Two of these return a robot vacuum's front bumper after each knock; we need 1,000,000 a year. The spring is fixed by one 2.2 mm screw to a flat seat, 9 mm wide, centred on the screw. Call the seat's face zero. The bumper's inner face touches the spring 29.3 mm to the side of the screw, 0.7 mm in front of zero, and moves 4 mm back. Behind the spring the body is flat to 11.6 mm from the screw, then falls away. A ledge lies 6.1 mm below the screw to stop the spring from turning. At home each spring should press with at least 0.5 N, so the bumper never rattles. At full stroke it may press with at most 2.5 N. Expect damp dust and about 100,000 knocks.

A flat leaf fits the narrow gap where a coil would not. I stamp it from 301 spring strip, 0.2 mm thick and 12 mm wide, which needs no plating in damp dust.

From the seat's edge to the bumper the free length is 29.3 − 4.5 = 24.8 mm. The rate is 3 × 190,000 × 0.008/24.8³ = 0.3 N/mm. A knee 5.5 mm from the screw stands at 1.5° as fitted and is bent 5.5° further when free. That preloads the tip by 2.3 mm, or 0.7 N. At full stroke the force is 6.3 × 0.3 = 1.9 N.

The root then sees 1.9 × 24.8/0.08 = 590 MPa, which suits spring-hard strip; the 100,000 knocks are to be tested.

The 12 mm width leaves 0.1 mm to the ledge, so one screw is enough. Corners are rounded by 1.5 mm so that they don't dig into the bumper. Between them the tip slides on its straight cut edge, which these rounds don't blunt: the burr must face the body, and the stamped leaves must be tumbled to take the sharpness off.

CAD program (OpenSCAD, mm):

```openscad
// Bumper spring. A leaf whose tip presses on the bumper with 0.7 N. Drawn as fitted, with its knee at 1.5 degrees; it is stamped with the knee at 7 degrees

$fn = 96;

SMALL_CLEAR = 2.4;
LEAF_X = 15;
LEAF_T = 0.2;
LEAF_TIP = 44.3;
LEAF_HEEL = 4.5;
LEAF_W = 12;
LEAF_CORNER = 1.5;
LEAF_KNEE = 5.5;
LEAF_BEND = 1.5;
eps = 0.01;

length = LEAF_TIP - LEAF_X;
slope = tan(LEAF_BEND);
rise = (length + 1 - LEAF_KNEE) * slope;

module rect(x0, x1, y0, y1, radius) {
    offset(r = radius) offset(delta = -radius)
        translate([x0, y0]) square([x1 - x0, y1 - y0]);
}

module hole(mouth, floor, d) {
    translate([0, 0, mouth - eps])
        cylinder(d = d, h = floor - mouth + 2 * eps);
}

module leaf() {
    difference() {
        intersection() {
            rotate([90, 0, 0])
                linear_extrude(2 * LEAF_W, center = true)
                    polygon([
                        [-LEAF_HEEL, 0],
                        [LEAF_KNEE, 0],
                        [length + 1, rise],
                        [length + 1, rise + LEAF_T],
                        [LEAF_KNEE, LEAF_T],
                        [-LEAF_HEEL, LEAF_T]
                    ]);
            translate([0, 0, -eps])
                linear_extrude(2 + eps)
                    rect(-LEAF_HEEL, length, -LEAF_W / 2, LEAF_W / 2, LEAF_CORNER);
        }
        hole(0, LEAF_T, SMALL_CLEAR);
    }
}

leaf();
```
